- One side of a folding walking frame: it carries a hand grip and stands on two feet. 200,000 a year, for wet rooms and rain.
- Datum: each foot's sole at the lowest setting, measured up that leg. The soles are 424 mm apart and both legs lean inwards 5.5°.
- Hand grip: soft, 119 mm long, level, its centre 789 mm above the floor.
- Front leg: turns in bushes for 25.4 mm tube, between 489 and 665 mm. A collar is fixed across the side at 681.5 mm, and a stop on the face towards the rear leg at 479 mm, both with 4.8 mm blind rivets.
- Both legs: a brace is fixed at 334 mm by a 5 mm rivet through both walls. An 8 mm snap button comes out at 91 mm, towards the other leg. Lower tubes of 26 mm bore slide over the ends; their inner floor is 13.5 mm up. A plug is pressed into each end, with a 3 mm flange below it.
- Load: 750 N down on the grip, and 200 N sideways.
- Every gram is lifted at each step.

Because the user lifts it at every step, I use aluminium, and one tube for both legs and handle saves the joints between them. The bushes set 25.4 mm; the wall is 1.2 mm.

The handle spans 272 mm between leg centres. As a simple beam it sees 750 × 272 / 4 = 51 N·m, or 97 MPa over 527 mm³. That is well under the yield of 6061-T6, about 240 MPa.

Both bends have a 70 mm radius, nearly three diameters. They leave 145 mm of straight handle for the 119 mm grip. The tube is bent in T4 temper over a mandrel, then aged to T6, because hardened tube would be likelier to crack.

All holes are drilled in one jig after bending, so that both legs match. The highest is 46 mm below the bend. The button holes go through one wall only. The tube ends 18 mm above the sole, 4.5 mm clear of the lower tube's floor; the plug's flange takes 3 mm of that and leaves 1.5 mm. Anodising protects it.

CAD program (CadQuery, mm):

```python
"""Side frame."""

import cadquery as cq

TUBE_D, FRAME_BEND, RAKE, FOOT_SPAN, HANDLE_Z = 25.4, 70, 5.5, 424, 791
TUBE_WALL, LEG_END_Z = 1.2, 18
BRACE_RIVET_Z = 334
RIVET_HOLE = 5.2
SLEEVE_Z = 489.5
CAP_FLOOR = 2.5
STOP_H = 16
BLIND_HOLE = 4.9
STOP_Z = SLEEVE_Z - CAP_FLOOR - STOP_H / 2
COLLAR_Z = 662.5
COLLAR_RIVET_H = 19
BUTTON_Z = 91
LEG_HOLE = 8.3
ALONG_X = cq.Location((0, 0, 0), (0, 1, 0), 90)


def spot(place, x=0, y=0, z=0):
    return (place * cq.Location((x, y, z))).toTuple()[0]


LEAN = cq.Location((0, 0, 0), (0, 1, 0), -RAKE)
LEGS = (
    cq.Location((0, 0, 0)),
    LEAN * cq.Location((FOOT_SPAN, 0, 0)) * LEAN * cq.Location((0, 0, 0), (0, 0, 1), 180),
)  # front, rear: z up the leg, x toward the other


def arch(start, top, inset=0):
    """Corners of a centre line that runs up the front leg, across and down the rear leg."""
    front, rear = LEGS
    return [spot(leg, inset, 0, z) for leg, z in ((front, start), (front, top), (rear, top), (rear, start))]


FRAME_PATH = arch(LEG_END_Z, HANDLE_Z)


def bent_tube(corners, radius, d, wall):
    path = cq.Wire.makePolygon([cq.Vector(*p) for p in corners]).fillet(radius)
    return (
        cq.Workplane("XY", origin=corners[0])
        .circle(d / 2)
        .circle(d / 2 - wall)
        .sweep(path)
    )


def across_leg(leg, z):
    """Workplane on the leg's centre line, facing the other leg."""
    return cq.Workplane(cq.Plane(leg * cq.Location((0, 0, z)) * ALONG_X))


frame = bent_tube(FRAME_PATH, FRAME_BEND, TUBE_D, TUBE_WALL)

for leg in LEGS:
    frame = frame.cut(across_leg(leg, BRACE_RIVET_Z).circle(RIVET_HOLE / 2).extrude(TUBE_D, both=True))
    frame = frame.cut(across_leg(leg, BUTTON_Z).circle(LEG_HOLE / 2).extrude(TUBE_D))

frame = frame.cut(
    cq.Workplane("XZ", origin=(0, 0, COLLAR_Z + COLLAR_RIVET_H))
    .circle(BLIND_HOLE / 2)
    .extrude(TUBE_D, both=True)
)
frame = frame.cut(
    cq.Workplane("YZ", origin=(0, 0, STOP_Z))
    .circle(BLIND_HOLE / 2)
    .extrude(TUBE_D)
)

result = frame
```
